- Hollow shaft of a robot joint: takes the motor's torque to a strain wave gear. 600 a year.
- Datum: the wave generator's front face; z toward the motor.
- Through the middle: a 32 mm tube turning at another speed.
- Wave generator: bore 40 with a flat, z = 0 to 16. In front of it a DIN 471 circlip, 1.75 thick, needing 3.8 of collar; then a seal holder, bore 38, 3 long.
- Shaft seal: 45, z = 16.5 to 20.5.
- Bearings: 45 bore, 7 wide, at z = 31 and 90. The first fixes the shaft both ways, with a 1.5 mm snap ring on its gear side.
- Magnet rotor: bore 72, z = 44.5 to 84.5.
- Brake hub and encoder ring: bore 40 with a flat, z = 102 to 125.5.
- Flats lie 19.3 from the axis.
- 2,400 rpm, 9 N m peak; grease at the gear end.

The tube decides the size. A bore of 33 leaves 0.5 all round it, and the 40 mm seats then have a wall of 3.5, or 2.8 at the flats. In torsion 9 N m makes under 2 MPa there, so running truth and wear count, not strength.

I turn it from 42CrMo4 bar, mill the flats, harden the seal's track and grind all seats. The bearing seats have 0.015 of interference. The wave generator's seat has 0.01 of play, because it must come off for service yet run central.

A 49 mm shoulder behind the first bearing and a snap ring groove in front of it fix the shaft both ways. The rotor is bonded on a 71.9 drum against a low collar. The circlip's groove is 0.1 wider than the ring, with the full 3.8 of collar beyond it, and the nose steps down to 38 for the seal holder.

The part in CadQuery (millimetres):

```python
"""Large rotor shaft. z starts at the joint housing's front face; the brief's datum, the wave generator's front face, lies at z = 48."""

import cadquery as cq

TRUE = 0.01  # play of a selected seat that centres a gear or a bearing: four of them leave the wave generator 0.02 off centre at most
GLUE = 0.1  # play of a bonded seat, off the shaft
JOURNAL_PRESS = 0.015
TUBE_PRESS = 0.03
HUB_PRESS = 0.02
LEAD = 0.5  # lead-in chamfer
BALL_WIDTH = 7  # 6809 on the rotor shaft
SNAP_T = 1.5
SNAP_DEEP = 0.4
NOSE, NOSE_STEP = 3, 2  # the rotor shaft's nose for the seal carrier: length, step in diameter
GROOVE_PLAY = 0.1  # a groove on the rotor shaft is this much wider than its ring
FLAT = 0.7  # depth of the rotor shaft's two drive flats
ROTOR_OVER = 2  # the magnets stand this far out of the stack
ENCODER_RING = 3

gear_length, gear_cam = 46, 15
motor_stack, motor_ends, motor_bore = 36, 6.5, 72
hub_seat = 17  # flexspline's seat
tube = 32  # output tube: outside
land = 10  # thickness of the housing's land
sleeve_wall = 14  # motor sleeve: front wall
ball = 45  # rotor bearings: bore
seat, seat_groove, circlip, collar = 40, 37.5, 1.75, 3.8  # shaft ends: diameter; DIN 471 groove, circlip thickness, and collar beyond the groove
carrier = 12  # rear carrier: thickness
brake = 20  # length

# Stations along the axis
land_z = hub_seat + gear_length
sleeve_z = land_z + land
wall_z = sleeve_z + sleeve_wall
ball_z = wall_z - 1 - BALL_WIDTH
stack_z = wall_z + 1 + motor_ends
carrier_z = stack_z + motor_stack + motor_ends + 1
brake_z = carrier_z + carrier
track_z = brake_z + brake + 0.5
shaft_end = track_z + ENCODER_RING
cam_z = land_z - gear_cam
nose_z = cam_z - circlip - GROOVE_PLAY - collar
shaft_start = nose_z - NOSE
cam_end = land_z + 1
shoulder = ball_z + BALL_WIDTH
rotor0, rotor1 = stack_z - ROTOR_OVER, stack_z + motor_stack + ROTOR_OVER

# The ground seats of seal carrier, wave generator, bearings and brake hub, and the drum for the magnets: diameters
shaft_bore = tube + 1
nose = seat - NOSE_STEP + TUBE_PRESS
cam = seat - TRUE
journal = ball + JOURNAL_PRESS
hub = seat + HUB_PRESS
drum = motor_bore - GLUE


def broken(corners):
    """The points of a turned outline (diameter, z[, chamfer]) as (radius, z), with its chamfers."""
    points, out = [cq.Vector(c[0] / 2, c[1]) for c in corners], []
    for k, (corner, p) in enumerate(zip(corners, points)):
        sides = (points[k - 1], points[(k + 1) % len(points)])
        out += [p + (q - p).normalized() * corner[2] for q in sides] if len(corner) > 2 else [p]
    return [(p.x, p.y) for p in out]


shaft_outline = [
    (shaft_bore, shaft_start, 0.3), (nose, shaft_start, 0.3), (nose, nose_z),
    (cam, nose_z, 0.3), (cam, cam_end),
    (journal, cam_end, LEAD), (journal, shoulder),
    (journal + 4, shoulder), (journal + 4, rotor0 - 2),
    (drum + 3, rotor0 - 2, 0.3), (drum + 3, rotor0),
    (drum, rotor0), (drum, rotor1, LEAD),
    (journal + 4, rotor1), (journal + 4, carrier_z),
    (journal, carrier_z), (journal, brake_z, LEAD),
    (hub, brake_z), (hub, shaft_end, LEAD), (shaft_bore, shaft_end, 0.3),
]

# For the wave generator's circlip and the front bearing's snap ring: diameter, from, to
shaft_grooves = [
    (seat_groove, cam_z - circlip - GROOVE_PLAY, cam_z),
    (ball - 2 * SNAP_DEEP, ball_z - SNAP_T - GROOVE_PLAY, ball_z),
]

# Where the flats for wave generator and brake hub begin and end
shaft_flats = [(nose_z, cam_end), (brake_z, shaft_end)]

shaft = cq.Workplane("XZ").polyline(broken(shaft_outline)).close().revolve(360, (0, 0, 0), (0, 1, 0))

for groove, z0, z1 in shaft_grooves:
    shaft = shaft.cut(
        cq.Workplane("XZ")
        .moveTo(groove / 2, z0)
        .rect(3, z1 - z0, centered=False)
        .revolve(360, (0, 0, 0), (0, 1, 0))
    )

for low, high in shaft_flats:
    shaft = shaft.cut(
        cq.Workplane("XY", origin=(seat / 2 - FLAT + 2, 0, low))
        .box(4, seat, high - low, centered=(True, True, False))
    )

result = shaft
```
